- A drone's motion sensor sits on soft foam, but its board is too light for the foam to filter anything. This part adds the missing mass.
- Datum: the middle of its underside.
- Below: four foam cubes of 3 mm, modulus 0.15 MPa, bonded at x ±4.5, y ±3.
- Above: the sensor board, 13 x 10 with 1.5 corners, about 0.3 g, bonded over its whole face.
- Room: 14.5 x 11.5 mm in plan.
- The slowest rotor in hover shakes at 340 Hz. Board and weight together should bounce below half of that.
- Every gram costs flight time.
- 500,000 a year.

The four cubes together have a stiffness of 4 x 0.15 x 9 / 3 = 1.8 N/mm. With the 0.3 g board alone they would bounce at about 390 Hz, right among the rotors' speeds. To get under 170 Hz takes about 1.6 g in all.

The outline simply follows the board, 13 x 10 mm, so that leaves material and thickness. Aluminium 2 mm thick would reach only about 1 g. Brass of 1 mm gives 1.4 g and just misses. Brass of 2 mm weighs 2.2 g and brings the whole to 2.5 g and 135 Hz, with some margin for foam that comes out stiffer. Brass also doesn't rust.

A flat plate with rounded corners is one stamping stroke from strip. The burr faces the foam, so that the board is bonded to a clean face.

CAD program (build123d, mm):

```python
"""Inertial weight."""

from build123d import *

DRAFT = 1
IMU_W = 13
IMU_L = 10
IMU_WEIGHT_T = 2


def level(z):
    return Plane.XY.offset(z)


def pads(width, length, radius, places, z0, z1, taper=DRAFT):
    """Rounded blocks, or round posts if length is None, that narrow from z0 toward z1."""
    with BuildPart() as part:
        with BuildSketch(level(z0)):
            with Locations(*places):
                Circle(width / 2) if length is None else RectangleRounded(width, length, radius) if radius else Rectangle(width, length)
        extrude(amount=z1 - z0, taper=taper)
    return part.part


width = IMU_W
length = IMU_L
thickness = IMU_WEIGHT_T
radius = 1.5

result = pads(width, length, radius, [(0, 0)], 0, thickness, 0)
```
